Design the piece that joins a prosthetic right hand's frame to its quick disconnect. On the arm's side the disconnect offers a flat face of 35 mm, a 12 mm pilot and three M3 threads on a 13 mm radius, at 90, 210 and 330° seen along the hand's axis. On the other side stands the frame's foot, 8 mm high and centred 14.5 mm below the axis, on the palm's side, with M3 threads 9 mm toward the little finger and 5 mm toward the thumb, and a 2 mm dowel 2 mm off the middle on the 9 mm side. The palm's shell is screwed to the same piece by three M2 screws on a 20.2 mm radius, at 30, 150 and 270°. Everything must stay within a 46 mm circle. The wrist lets go at a bend of 9 N m or a pull of 340 N, so nothing larger arrives. 150 a year, light and corrosion-proof.

The frame's foot is the hard spot. Its screws sit in the middle of 8 mm, so a bend of 9 N m has a 4 mm lever and pulls each of the two M3 screws with 9,000 / 4 / 2 = 1,125 N. That asks for strong metal under the heads: 7075, 3 mm thick, laser-cut and anodised.

The foot's screws lie 15 and 17 mm from the axis, under the disconnect's 35 mm face, so their heads are countersunk from that side. A reamed hole for the dowel fixes the frame's position, and a 12.2 mm hole takes the pilot. The screw and dowel holes are finished in one jig.

Three millimetres also hold a full M2 thread, so the palm's shell needs no nuts. The outline runs from screw to screw instead of filling the circle, and two 7 mm holes take out more metal.

The model, in build123d:

```python
"""Wrist plate. The origin lies on the hand's axis, in the disconnect's face; x points to the thumb, y to the back of the hand and z to the frame."""

import math
from collections import namedtuple
from build123d import *

Bore = namedtuple("Bore", "at way d depth kind blind", defaults=("drill", False))
UP = (0, 0, 1)
FINE_PITCH = 0.5
PITCH = {2: 0.4, 2.5: 0.45, 3: 0.5, 4: 0.7, 5.5: FINE_PITCH, 8: 1.25, 9: FINE_PITCH, 10: FINE_PITCH, 12.5: FINE_PITCH}
CLEAR = {2: 2.4, 2.5: 2.9, 3: 3.4, 4: 4.5}  # ISO 273 medium
RUNNING = 0.05
LEAD_IN = 0.3
PIN_D = 2
BUSH_D = 4.5
WRIST_PLATE_THICK = 3
PILOT_D = 12
FOOT_Z, FOOT_SCREWS, FOOT_PIN = -14.5, (-9, 5), -2
CUFF_SCREW_R = 20.2
CUFF_SCREWS = (30, 150, 270)
PLUG_D = 35
PLUG_SCREW_R = 13
PLUG_SCREWS = (90, 210, 330)


def polar(r, degrees, about=(0, 0)):
    return about[0] + r * math.cos(math.radians(degrees)), about[1] + r * math.sin(math.radians(degrees))


def outline(discs, plane=Plane.XY, grow=0):
    """The sketch that a taut band makes anticlockwise round discs (x, y, r); it passes a negative radius on its other side, and a point is a corner."""
    discs = [(d[0], d[1], d[2] + grow if len(d) > 2 else 0) for d in discs]
    normals = [math.degrees(math.atan2(b[1] - a[1], b[0] - a[0]) - math.acos((a[2] - b[2]) / math.dist(a[:2], b[:2]))) for a, b in zip(discs, discs[1:] + discs[:1])]
    edges = []
    for k, (x, y, r) in enumerate(discs):
        came, goes, after = normals[k - 1], normals[k], discs[(k + 1) % len(discs)]
        turn = (goes - came) % 360 if r > 0 else -((came - goes) % 360)
        if r and 1e-6 < abs(turn) < 359.999:
            edges.append(Edge.make_three_point_arc(*(polar(r, came + turn * t, (x, y)) for t in (0, 0.5, 1))))
        edges.append(Edge.make_line(polar(r, goes, (x, y)), polar(after[2], goes, after)))
    return plane * Face(Wire(edges))


def disc(d, at=(0, 0), plane=Plane.XY):
    return plane * Pos(*at) * Face(Wire.make_circle(d / 2))


def half_section(points):
    """The sketch of a turned piece about z, from (diameter, z)."""
    return outline([(d / 2, z) for d, z in points], Plane.XZ)


def pilot(bore):
    """Diameter and depth of the drill that goes before a tap or reamer."""
    if bore.kind == "tap":
        return round(bore.d - PITCH[bore.d], 2), bore.depth + 2.5 * PITCH[bore.d] * bore.blind
    return round(bore.d - 0.2, 1), bore.depth + 0.6 * bore.blind


def has_lead_in(bore):
    """Seats of bushes, bearings and spigots have one; pins bring their own."""
    return bore.kind in ("ream", "seat") and bore.d >= BUSH_D


def holes(bores):
    """Cuts these holes in the part that is being built."""
    for bore in bores:
        mouth = Plane(bore.at, z_dir=bore.way)
        extrude(disc(bore.d, plane=mouth), bore.depth, dir=bore.way, mode=Mode.SUBTRACT)
        if has_lead_in(bore):
            revolve(mouth.location * half_section([(0, 0), (bore.d + 2 * LEAD_IN, 0), (bore.d - 0.2, LEAD_IN + 0.1), (0, LEAD_IN + 0.1)]), Axis(bore.at, bore.way), mode=Mode.SUBTRACT)
        if bore.blind and bore.kind in ("tap", "ream"):
            extrude(disc(pilot(bore)[0], plane=mouth), pilot(bore)[1], dir=bore.way, mode=Mode.SUBTRACT)


def on_plate(at, d, kind="drill"):
    return Bore((*at, 0), UP, d, WRIST_PLATE_THICK, kind)


WRIST_PLATE_HOLES = [*(on_plate(polar(PLUG_SCREW_R, a), CLEAR[3]) for a in PLUG_SCREWS), *(on_plate(polar(CUFF_SCREW_R, a), 2, "tap") for a in CUFF_SCREWS), on_plate((FOOT_PIN, FOOT_Z), PIN_D + RUNNING, "ream")]
WRIST_PLATE_SUNK, SUNK_D = [on_plate((y, FOOT_Z), CLEAR[3]) for y in FOOT_SCREWS], 6.72  # ISO 10642 M3


def countersink(bores):
    """Cuts holes along z for sunk M3 screws."""
    holes(bores)
    for bore in bores:
        revolve(Pos(*bore.at) * half_section([(0, 0), (SUNK_D, 0), (2, SUNK_D / 2 - 1), (0, SUNK_D / 2 - 1)]), Axis(bore.at, UP), mode=Mode.SUBTRACT)


cuff, plug = ([(*polar(r, a), lobe) for a in angles] for r, angles, lobe in ((CUFF_SCREW_R, CUFF_SCREWS, 2.3), (PLUG_SCREW_R, PLUG_SCREWS, PLUG_D / 2 - PLUG_SCREW_R)))
foot = [(y, FOOT_Z, 5.4) for y in FOOT_SCREWS]
with BuildPart() as plate:
    extrude(outline([cuff[0], plug[0], cuff[1], foot[0], cuff[2], foot[1], plug[2]]), WRIST_PLATE_THICK)
    extrude(disc(PILOT_D + 0.2), WRIST_PLATE_THICK, mode=Mode.SUBTRACT)
    for a in CUFF_SCREWS[:2]:
        extrude(disc(7, polar(PLUG_SCREW_R - 0.5, a)), WRIST_PLATE_THICK, mode=Mode.SUBTRACT)
    holes(WRIST_PLATE_HOLES)
    countersink(WRIST_PLATE_SUNK)

result = plate.part
```
